I need the link between shoulder and elbow of a 20 kg robot arm, 400 a year. Datum: shoulder axis, along y; the elbow axis is parallel, at z 760. Shoulder reducer seats at y 140: Ø190 spigot to y 160, Ø222 flange, sixteen M8 on Ø206 from 11.25°, 8 mm pin toward −z. Elbow reducer at y 147: Ø136 spigot to y 163, Ø159 flange, sixteen M6 on Ø148 from 11.25°, 6 mm pin toward −z. Both enter from −y. The turret's cup, radius 128, ends at y 124; the elbow's, radius 92, at y 141. Stops strike both flanks at z 73–118, 120 mm from the shoulder axis, leaning 10.5°, with 18 kN, and a step at z 676 with 12 kN. A 26 mm cable bundle enters from −y at x 69, z 136 and leaves toward −y at z 638; clamp it between, and end its earth wire on an M6 screw there. Each reducer's grease needs two M8 × 1 taper plugs, reached from +y. Joint peaks: 1,650 and 820 N m.

Both reducers enter from the same side, so both seats can be bored in one set-up, which keeps the two axes parallel. Between them runs a closed box with 7 mm walls, 152 mm wide at its waist, which resists bending and twist and hides the cables.

Ductile iron suits the stop blows and the 32 loaded threads, and sand casting forms the hollow with a core. The sides lean 1.5° from a parting at y 150. The hub recesses with the step, the reducer pockets and the hood round the cable slot lean as much: upright, and up to 54 mm deep, they would tear the mould. The hood stands 9 mm out past one flank, so it runs down to the parting; if it ended at y 131, it would lock the sand under it. A leaning face meets a stop only on an edge, so where the stops strike, the step and both flanks are cast with 3 to 4 mm of stock, which is milled off parallel to y.

Round the shoulder reducer's pocket the arm is solid up to z 122, because the stop strikes its flanks there. The hub faces stand 3 mm clear of the neighbouring cups. The step at z 676 doubles as the elbow's stop face.

The cables enter through a curved slot beside the shoulder and leave through an oval collar. A window of 76 × 122 mm in the inner wall lets a hand and a driver reach the two clamp bosses.

The part in CadQuery (millimetres):

```python
"""Upper arm."""

import math
import cadquery as cq

UPPER_ARM = 760
J2_AXIS, J3_AXIS = cq.Vector(0, 0, 0), cq.Vector(0, 0, UPPER_ARM)  # both joints turn about y through these points
DRAFT, STOCK, LEAD_IN = 1.5, 3, 1  # cast faces along the pull lean by the draft
PITCH = {6: 1, 8: 1.25}
DRILL_POINT = 140
CLIP_TAB = 11
CLIP_D = 25


def evenly(count, first=0):
    return [first + 360 * k / count for k in range(count)]


def polar(r, angle):
    return r * math.cos(math.radians(angle)), r * math.sin(math.radians(angle))


def ring(axis, h, pcd, angles):
    """Points on a pitch circle, h along a joint's axis."""
    places = [polar(pcd / 2, a) for a in angles]
    return [axis + cq.Vector(u, h, -v) for u, v in places]


R2 = dict(spigot=190, flange=222, seat=64, length=84, case_pcd=206, case_m=8, case_bolts=evenly(16, 11.25), case_dowel=90, dowel=8)
R3 = dict(spigot=136, flange=159, seat=59, length=75, case_pcd=148, case_m=6, case_bolts=evenly(16, 11.25), case_dowel=90, dowel=6)
DOWEL_DEPTH = {8: 10, 6: 8}
FOOT = 376
J2_SEAT = 76
ARM_PARTING, ARM_WALL, ARM_CHAMFER = 150, 7, 10
# Where a stop strikes a flank: the milled face's distance from the shoulder axis, its lean, and its reach, 2 or more beyond the stop
FLANK = dict(side=120, lean=10.5, along=(50, 100), y=(122, 154))
ARM_ROWS = [(0, 124, 116, 189), (76, 108, 111, 190), (152, 94, 106, 190), (228, 86, 102, 187), (304, 82, 99, 183), (380, 79, 97, 182),
            (456, 77, 97, 184), (532, 76, 100, 188), (608, 76, 105, 194), (684, 79, 112, 199), (UPPER_ARM, 88, 120, 201)]
HUB_2_FACE, HUB_2_R, HUB_2_STEP, HUB_2_FLOOR, HUB_2_SOLID = 127, 130, 82, 177, 122  # the arm is solid as far up as the stops strike its flanks
J2_CASE_SEAT = J2_SEAT + R2["seat"]
J3_SEAT = 88
J3_CASE_SEAT = J3_SEAT + R3["seat"]
HUB_3_R, HUB_3_STEP, HUB_3_FLOOR = 94, 84, 189
WINDOW, WINDOW_AT, WINDOW_CORNER = (76, 122), 399, 20
SCOOP_FACE, SCOOP_R, SCOOP_ANGLES, SCOOP_WALL, SCOOP_GUSSET = 96, (131, 175), (52, 110), 6.5, 22
SLOT_FLOOR = HUB_2_FACE - 3  # the slot ends inside the scoop, so the arm's side keeps its full wall beyond it
COLLAR_FACE, COLLAR, COLLAR_FOOT, COLLAR_AT, COLLAR_WALL = 85, (102, 48), (132, 62), 638, 7
ARM_RUN, ARM_CLIP_SEAT = -48, 165  # the harness's place in the arm
CLIPS = [cq.Vector(ARM_RUN + CLIP_D / 2 + CLIP_TAB, ARM_CLIP_SEAT, WINDOW_AT + z) for z in (-38, 38)]
EARTH = cq.Vector(12, ARM_CLIP_SEAT, WINDOW_AT - 20)  # its seat is faced, and left bare


def turned(y, angle):
    """A plane square to y, facing -y, with its x at an angle."""
    u, v = polar(1, angle)
    return cq.Plane((0, y, 0), (u, 0, v), (0, -1, 0))


def oblong(plane, u0, u1, v0, v1):
    return cq.Workplane(plane).moveTo((u0 + u1) / 2, (v0 + v1) / 2).rect(abs(u1 - u0), abs(v1 - v0)).val()


def sector(y, radii, angles, r, inset=0):
    """A piece of a ring, with rounded corners, drawn in all round by the inset."""
    inner, outer = radii
    first, last = angles
    middle = (first + last) / 2
    near, far = inner + r, outer - r  # the corners' centres
    low, high = (math.degrees(math.asin(r / c)) for c in (near, far))

    def corner(c, angle, start, end):
        u, v = polar(c, angle)
        steps = [polar(r - inset, way) for way in (start, (start + end) / 2, end)]
        return [(u + du, v + dv) for du, dv in steps]

    near_last = corner(near, last - low, last - low + 180, last + 90)
    far_last = corner(far, last - high, last + 90, last - high)
    far_first = corner(far, first + high, first + high, first - 90)
    near_first = corner(near, first + low, first - 90, first + low - 180)
    return (
        cq.Workplane(turned(y, 0))
        .moveTo(*near_first[2])
        .threePointArc(polar(inner + inset, middle), near_last[0])
        .threePointArc(*near_last[1:])
        .lineTo(*far_last[0])
        .threePointArc(*far_last[1:])
        .threePointArc(polar(outer - inset, middle), far_first[0])
        .threePointArc(*far_first[1:])
        .lineTo(*near_first[0])
        .threePointArc(*near_first[1:])
        .close()
        .val()
    )


def turn(corners, axis):
    """Revolves a half section (radius, place along the axis)."""
    return cq.Workplane("XY", origin=axis.toTuple()).polyline(corners).close().revolve(360, (0, 0), (0, 1))


def drafted(section, start, end):
    """A prism that narrows both ways from the parting; section(y, inset) draws its outline."""
    slope = math.tan(math.radians(DRAFT))
    back, front = [
        cq.Workplane(obj=cq.Solid.makeLoft([section(ARM_PARTING, 0), section(ARM_PARTING - side, abs(side) * slope)], True))
        for side in (start, end)
    ]
    return back.union(front)


def disc(d, start, end, axis):
    return turn([(0, start), (d / 2, start), (d / 2, end), (0, end)], axis)


def bore(d, mouth, floor, axis):
    """A machined seat with a lead-in at its mouth."""
    return turn([(0, mouth), (d / 2 + LEAD_IN, mouth), (d / 2, mouth + LEAD_IN), (d / 2, floor), (0, floor)], axis)


def cutters(points, section):
    return cq.Compound.makeCompound([turn(section, p).val() for p in points])


def drill_point(d):
    return d / 2 / math.tan(math.radians(DRILL_POINT / 2))


def tapped(points, m, depth):
    """Tapped holes; a blind one is drilled three pitches deeper."""
    drill, drilled = round(m - PITCH[m] + 0.001, 1), depth + 3 * PITCH[m]
    return cutters(points, [(0, -0.5), (m / 2, -0.5), (m / 2, depth), (drill / 2, depth), (drill / 2, drilled), (0, drilled + drill_point(drill))])


def reamed(points, d, depth):
    """H7 holes for dowels."""
    return cutters(points, [(0, -0.5), (d / 2, -0.5), (d / 2, depth + 1), (0, depth + 1 + drill_point(d - 0.1))])


def plugged(points, depth, m=8):
    """Through holes for taper plugs."""
    return cutters(points, [(0, 0.5), (m / 2, 0.5), (m / 2, -depth - 1), (0, -depth - 1)])


def struck_flank(side, y, start, end, spare=0):
    """A section square to the stop's face on one flank, between two distances from the shoulder axis."""
    first, last = FLANK["along"]
    return oblong(turned(y, 90 - side * (90 - FLANK["lean"])), start, end, side * (first - spare), side * (last + spare))


def arm_section(half, inner, outer, wall=0):
    """Half of the arm's section: a chamfered box whose sides lean in from the parting."""
    slope, bevel = math.tan(math.radians(DRAFT)), ARM_CHAMFER - wall / 2
    half, inner, outer = half - wall, inner + wall, outer - wall
    low, high = half - slope * (ARM_PARTING - inner), half - slope * (outer - ARM_PARTING)
    return [(low - bevel, inner), (low, inner + bevel), (half, ARM_PARTING), (high, outer - bevel), (high - bevel, outer)]


def arm_loft(wall=0):
    wires = []
    for z, *row in ARM_ROWS:
        side = arm_section(*row, wall)
        corners = side + [(-x, y) for x, y in side[::-1]]
        wires.append(cq.Wire.makePolygon([cq.Vector(x, y, z) for x, y in corners], close=True))
    return cq.Workplane(obj=cq.Solid.makeLoft(wires))


def upper_arm_skin():
    skin = arm_loft()
    for (z, *row), way in ((ARM_ROWS[0], 1), (ARM_ROWS[-1], -1)):
        half = [(0, row[1]), *arm_section(*row), (0, row[2])]
        skin = skin.union(cq.Workplane("XY", origin=(0, 0, z)).polyline(half).close().revolve(180, (0, 0), (0, way)))
    for side in (-1, 1):
        flank = drafted(
            lambda y, inset: struck_flank(side, y, FLANK["side"] - 10 + inset, FLANK["side"] + STOCK + 1 - inset, -inset),
            ARM_PARTING - FLANK["y"][1],
            ARM_PARTING - FLANK["y"][0],
        )
        skin = skin.union(flank)
    # The scoop stands out past a flank, so it starts at the parting; the hub's recess trims its inner side
    radii, angles = (SCOOP_R[0] - 3, SCOOP_R[1] + 1.5), (SCOOP_ANGLES[0] - 0.5, SCOOP_ANGLES[1] + 0.5)
    skin = skin.union(drafted(lambda y, inset: sector(y, radii, angles, SCOOP_WALL + 4, inset), -4, ARM_PARTING - SCOOP_FACE))
    gusset = [oblong(turned(y, SCOOP_ANGLES[1] - 3), SCOOP_R[0] + 6 - lean, SCOOP_R[1] - 6 + lean, 0, length)
              for y, lean, length in ((ARM_ROWS[2][2] + 3, 0.4, SCOOP_GUSSET + 9), (SCOOP_FACE + 1, 0, 1))]
    skin = skin.union(cq.Workplane(obj=cq.Solid.makeLoft(gusset, True)))
    collar = [cq.Workplane("XZ", origin=(0, y, COLLAR_AT)).slot2D(*size).val()
              for size, y in ((COLLAR_FOOT, ARM_ROWS[-2][2] + 2), (COLLAR, COLLAR_FACE))]
    skin = skin.union(cq.Workplane(obj=cq.Solid.makeLoft(collar)))
    # The hub recesses widen toward their mouths; the elbow's step has stock
    for axis, r, step, far, face in ((J2_AXIS, HUB_2_R, HUB_2_STEP, -FOOT, HUB_2_FACE),
                                     (J3_AXIS, HUB_3_R, UPPER_ARM - HUB_3_STEP + STOCK + 1, UPPER_ARM + FOOT, J3_CASE_SEAT - STOCK)):
        lean = (face - COLLAR_FACE) * math.tan(math.radians(DRAFT))
        skin = skin.cut(turn([(0, face), (r, face), (r + lean, COLLAR_FACE), (0, COLLAR_FACE)], axis))
        recess = [(face, step), (COLLAR_FACE, step + math.copysign(lean, step - far)), (COLLAR_FACE, far), (face, far)]
        skin = skin.cut(cq.Workplane("YZ").polyline(recess).close().extrude(FOOT, both=True))
    return skin


def arm_openings(reach):
    """Window, cable slot and collar mouth, from the room out to y = reach."""
    (inner, outer), (first, last) = SCOOP_R, SCOOP_ANGLES
    window = (
        cq.Workplane("XZ", origin=(0, ARM_PARTING, WINDOW_AT))
        .rect(*WINDOW)
        .extrude(ARM_PARTING - reach)
        .edges("|Y")
        .fillet(WINDOW_CORNER)
    )
    slot = cq.Face.makeFromWires(sector(SLOT_FLOOR, (inner + SCOOP_WALL + 0.5, outer - SCOOP_WALL), (first + 3, last - 3), 6))
    slot = cq.Workplane(obj=cq.Solid.extrudeLinear(slot, cq.Vector(0, reach - SLOT_FLOOR, 0)))
    wide, high = (size / 2 - COLLAR_WALL for size in COLLAR)
    mouth = (
        cq.Workplane("XZ", origin=(0, ARM_PARTING, COLLAR_AT))
        .rect(2 * wide, 2 * high)
        .extrude(ARM_PARTING - reach)
        .edges("|Y")
        .fillet(high - 1)
    )
    return window, slot, mouth


def upper_arm_rooms():
    """The hollow of the arm, and the two reducer pockets, which narrow inward by the draft"""
    hollow = arm_loft(ARM_WALL)
    for axis, r, face, seat in ((J2_AXIS, HUB_2_R, HUB_2_FACE, R2["case_pcd"] / 2 + 14), (J3_AXIS, HUB_3_R, J3_CASE_SEAT, R3["case_pcd"] / 2 + 14)):
        hollow = hollow.cut(turn([(0, 0), (r + ARM_WALL + 1, 0), (r + ARM_WALL + 1, face + ARM_WALL), (seat, face + 30), (seat, 2 * ARM_PARTING), (0, 2 * ARM_PARTING)], axis))
    top = UPPER_ARM - HUB_3_STEP - ARM_WALL - 1
    hollow = hollow.intersect(
        cq.Workplane("XY", origin=(0, 0, HUB_2_SOLID)).box(2 * FOOT, 2 * ARM_PARTING, top - HUB_2_SOLID, centered=(True, False, False))
    )
    for opening in arm_openings(COLLAR_FACE - 1):
        hollow = hollow.union(opening)
    for boss in CLIPS + [EARTH - cq.Vector(0, 2, 0)]:
        hollow = hollow.cut(turn([(0, 0), (9, 0), (15, 14), (0, 14)], boss).faces("<Y").edges().fillet(1))

    r = R2["spigot"] / 2 - STOCK
    shoulder = turn([(0, HUB_2_FACE), (R2["flange"] / 2 + 3.8, HUB_2_FACE), (R2["flange"] / 2 + 3.5, J2_CASE_SEAT - STOCK),
                     (r, J2_CASE_SEAT - STOCK), (r - 1.1, HUB_2_FLOOR), (0, HUB_2_FLOOR)], J2_AXIS).faces(">Y").edges().fillet(10)
    r = R3["spigot"] / 2 - STOCK
    elbow = turn([(0, J3_CASE_SEAT - STOCK), (r, J3_CASE_SEAT - STOCK), (r - 1.2, HUB_3_FLOOR), (0, HUB_3_FLOOR)], J3_AXIS).faces(">Y").edges().fillet(10)
    return hollow, shoulder, elbow


arm = upper_arm_skin()
for room in upper_arm_rooms():
    arm = arm.cut(room)
arm = (
    arm.cut(disc(R2["flange"] + 4, J2_CASE_SEAT - STOCK - 1, J2_CASE_SEAT, J2_AXIS))
    .cut(bore(R2["spigot"], J2_CASE_SEAT, J2_SEAT + R2["length"] + 1, J2_AXIS))
    .cut(disc(R3["flange"] + 4, J3_CASE_SEAT - STOCK - 1, J3_CASE_SEAT, J3_AXIS))
    .cut(bore(R3["spigot"], J3_CASE_SEAT, J3_SEAT + R3["length"] + 1, J3_AXIS))
    .cut(disc(22, -STOCK, 0, EARTH))
)
# Where the stops strike, both flanks and the step are milled parallel to y
for side in (-1, 1):
    section = cq.Face.makeFromWires(struck_flank(side, FLANK["y"][1], FLANK["side"], FLANK["side"] + 3 * STOCK, 1))
    milled = cq.Solid.extrudeLinear(section, cq.Vector(0, FLANK["y"][0] - 1 - FLANK["y"][1], 0))
    arm = arm.cut(cq.Workplane(obj=milled))
step = UPPER_ARM - HUB_3_STEP
arm = arm.cut(
    cq.Workplane("XY", origin=(0, COLLAR_FACE, step)).box(2 * FOOT, J3_CASE_SEAT - STOCK - COLLAR_FACE, 2 * STOCK, centered=(True, False, False))
)
for holes in (
    tapped(CLIPS, 6, 9),
    tapped([EARTH], 6, 11),
    tapped(ring(J2_AXIS, J2_CASE_SEAT, R2["case_pcd"], R2["case_bolts"]), R2["case_m"], 20),
    reamed(ring(J2_AXIS, J2_CASE_SEAT, R2["case_pcd"], [R2["case_dowel"]]), R2["dowel"], DOWEL_DEPTH[R2["dowel"]]),
    tapped(ring(J3_AXIS, J3_CASE_SEAT, R3["case_pcd"], R3["case_bolts"]), R3["case_m"], 16),
    reamed(ring(J3_AXIS, J3_CASE_SEAT, R3["case_pcd"], [R3["case_dowel"]]), R3["dowel"], DOWEL_DEPTH[R3["dowel"]]),
    plugged(ring(J2_AXIS, ARM_ROWS[0][3], 90, (45, 135)), 12),
    plugged(ring(J3_AXIS, ARM_ROWS[-1][3], 60, (225, 315)), 12),
):
    arm = arm.cut(holes)

result = arm
```
